Both broad sides of our robot's wrist need a cover with no visible screw. It should come off by hand to reach the plugs inside.

Origin: middle of the wrist frame's window; x across, z toward the elbow, y out of the wrist.

- Frame: 40 mm wide, 28 mm thick (y ±14), z −32 to 32. The window goes right through, 22 mm wide and 40 mm high, with 6.5 mm corners.
- In the window: a plug hub 9 mm wide in x, y ±11, z 10 to 20.
- A 3 mm cable comes down the frame's face from the elbow, its middle at x 0, y 16, and turns into the window.
- Forearm cover: has a notch 45 mm wide with 14 mm corners, its top at z 39.5.
- Hand: begins at z −42.

Only knocks load it. One design for all four places would help; that makes 200 a year.

With no screw allowed, the window is the only thing to hold on to. I give the cover two hooks that pass right through it and catch behind the frame's far face. They stand at opposite sides and different heights, so two identical covers face each other without their hooks meeting. Each has pockets for the other's hook ends.

The hooks are 11 mm wide and 4 mm thick. They bend 0.7 mm over 28 mm, a strain of 1.5 × 4 × 0.7 / 28² = 0.5 %, which PA12 bears many times. Their catches slope at 45°, so a firm pull frees them. They clear the hub by 2.3 mm.

A low key, 39.7 mm high, fits the window's height and keeps the cover from sliding. The plate is 44 × 80 × 10 mm with an 8 mm round on its edge. A groove 6 mm wide and 4.5 mm deep passes the cable. Powder printing makes hooks and pockets in one piece.

The part in FreeCAD (millimetres):

```python
"""Wrist cover. Its two hooks reach through the wrist's window, and end in the pockets of the other cover.

Drawn from the elbow's axis: the middle of the window lies at z = -208."""

import FreeCAD as App
import Part
from FreeCAD import Vector

PRINT_PLAY = 0.3
WRIST_Y = 14
FOREARM_WINDOW, WRIST_WINDOW_Z = (22, 40), -208
WRIST_COVER = (44, 80, -209, 10)  # width, length, z of its middle, thickness


def block(x, y, z):
    return Part.makeBox(x[1] - x[0], y[1] - y[0], z[1] - z[0], Vector(x[0], y[0], z[0]))


def rounded_block(x, y, z, radius):
    """A block whose four edges along y are rounded."""
    body = block(x, y, z)
    corners = [e for e in body.Edges if abs(e.Vertexes[0].Y - e.Vertexes[1].Y) > 0.001]
    return body.makeFillet(radius, corners)


HOOK_T, HOOK_PLAY, BARB, HOOK_NOSE = 1.6, 0.2, 0.7, 3  # snap hooks on the covers that show no screw


def hook(edge, way, root, catch, t=HOOK_T):
    """A snap hook's profile: its arm runs down from root along a wall at edge, and its barb points way, under catch. It lets go at 45 degrees."""
    steps = ((-HOOK_PLAY - t, root), (-HOOK_PLAY, root), (-HOOK_PLAY, catch + HOOK_PLAY - 0.1), (BARB, catch - BARB - 0.1), (-0.5, catch - HOOK_NOSE), (-HOOK_PLAY - t, catch - HOOK_NOSE))
    return [(edge + way * out, z) for out, z in steps]


width, length, z, thick = WRIST_COVER
wall, hook_w = FOREARM_WINDOW[0] / 2, 11

cover = rounded_block((-width / 2, width / 2), (WRIST_Y, WRIST_Y + thick), (z - length / 2, z + length / 2), 14)
cover = cover.makeFillet(8, [e for e in cover.Edges if e.CenterOfMass.y > WRIST_Y + thick - 0.001])

window_l = FOREARM_WINDOW[1] - PRINT_PLAY
cover = cover.fuse(rounded_block((-wall / 2, wall / 2), (WRIST_Y - 2, WRIST_Y), (WRIST_WINDOW_Z - window_l / 2, WRIST_WINDOW_Z + window_l / 2), 2))

for way in (1, -1):
    low = WRIST_WINDOW_Z + way * (hook_w / 2 + 1) - hook_w / 2
    points = [Vector(u, v, low) for u, v in hook(way * wall, way, WRIST_Y, -WRIST_Y, t=4)]
    profile = Part.Face(Part.makePolygon(points + points[:1]))
    cover = cover.fuse(profile.extrude(Vector(0, 0, hook_w)))
    cover = cover.cut(block(sorted((-way * (wall - 5.5), -way * (wall + 1.5))), (WRIST_Y, WRIST_Y + HOOK_NOSE + 0.5), (low - 0.5, low + hook_w + 0.5)))

# the hand's cable passes under it
cover = cover.cut(block((-3, 3), (WRIST_Y + 4.5 - thick, WRIST_Y + 4.5), (z, z + length / 2)))

result = cover.removeSplitter()
Part.show(result)
```
